A camera window on a robot's head is kept clear by a small wiper, and this part carries its leaf spring and blade from the motor's shaft through a 40° sweep, with 0.6 N m at stall. Seen from the front with the shaft as datum, the shaft is 6 mm thick with a flat 2.5 mm from its axis, which faces down when the wiper is parked, and stands 13 mm out of the head's face; the spring is screwed to the part's rear, 7 mm ahead of that face, by two 2.9 mm tapping screws, 38 and 45 mm to the left and 37 mm below. The lens, 46 mm across, is centred 92 mm to the left and 3 mm below, and must not be covered when the wiper is parked. It works in rain and sun, and 80 are needed a year.

Parked, the arm has to pass under the lens, whose lower edge is 26 mm below the shaft. So it is cranked: it drops to an elbow 35 mm left and 40 mm down, then runs level. Its highest point beside the lens is 32 mm down, 6 mm clear.

The bar is 14 × 8.5 mm. At stall, 0.6 N m on 8.5 × 14² / 6 = 278 mm³ is about 2 MPa, so printed PA12 is ample, and 80 a year justify no mould. Paint keeps the sun off it.

The hub is 26 mm across and 16 long, starting 1 mm off the face. Its 6.4 mm bore has a flat 2.7 mm from the axis, which a centred shaft would meet only after turning about 8°. Nor is it a sure catch should the screw slacken: the shaft then gives way upward by its 0.2 mm of play, and only 3 − 0.2 − 2.7 = 0.1 mm of plastic stands in its way, which a print's tolerance can use up. So an M3 set screw from below, in a brass insert and with thread locker, takes up the play and carries the torque. Its end is 2 mm across and bears on the shaft's flat, so at stall it takes up to 0.6 N m / 1 mm = 600 N. Round the insert, 4 mm across and 4 long, that is 600 / (π × 4 × 4) = 12 MPa of shear, about half of what printed PA12 bears.

Two 2.3 mm holes, 7 mm deep, take the spring's screws. Toward its end the arm has a saddle, then narrows to a 7 mm tip.

The part in CadQuery (millimetres):

```python
"""Wiper arm, parked. Seen from the front, x runs right and z up from the shaft's axis; y runs into the head, whose face lies at y = -140."""

import math
import cadquery as cq

FACE_Y = -140
WIPER_HUB = 26
WIPER_W = 14
WIPER_ELBOW = (-35, -40)
WIPER_TIP = -104
SADDLE_X = -85
WIPER_TIP_W, SADDLE_DROP = 7, 13
WIPER_T = 8.5
LEAF_AT = (-51, -37)
LEAF_HOLES = (-13, -6)


def facing(y):
    """Seen from the front, at that depth."""
    return cq.Workplane("XZ", origin=(0, y, 0))


def d_bore(d, flat, depth):
    half = math.sqrt((d / 2) ** 2 - flat**2)
    return (
        facing(FACE_Y - 1)
        .moveTo(-half, -flat)
        .threePointArc((0, d / 2), (half, -flat))
        .close()
        .extrude(depth)
    )


saddle, tip = (SADDLE_X, WIPER_ELBOW[1]), (WIPER_TIP + WIPER_TIP_W / 2, WIPER_ELBOW[1])

p = facing(FACE_Y - 7)
for a, b, width in (((0, 0), WIPER_ELBOW, WIPER_W), (WIPER_ELBOW, saddle, WIPER_W), (saddle, tip, WIPER_TIP_W)):
    angle = math.degrees(math.atan2(b[1] - a[1], b[0] - a[0]))
    p = (
        p.moveTo((a[0] + b[0]) / 2, (a[1] + b[1]) / 2)
        .slot2D(math.dist(a, b) + width, width, angle)
        .extrude(WIPER_T)
    )

hub = facing(FACE_Y - 1).circle(WIPER_HUB / 2).extrude(16).edges("%CIRCLE").chamfer(2.5)
p = p.union(hub)

# saddle
p = p.union(
    cq.Workplane("XY", origin=(SADDLE_X - 8, FACE_Y - 17, tip[1] - SADDLE_DROP))
    .box(16, 14, SADDLE_DROP + 8, centered=False)
)

p = p.cut(
    facing(FACE_Y - 7)
    .pushPoints([(LEAF_AT[0] - x, LEAF_AT[1]) for x in LEAF_HOLES])
    .circle(1.15)
    .extrude(7)
)
p = p.cut(d_bore(6.4, 2.7, 13))

# M3 insert for the set screw
under_hub = cq.Plane(origin=(0, FACE_Y - 8, -WIPER_HUB / 2), xDir=(1, 0, 0), normal=(0, 0, -1))
p = p.copyWorkplane(cq.Workplane(under_hub)).pushPoints([(0, 0)]).cboreHole(3.3, 4, 4.5, 11)

result = p
```
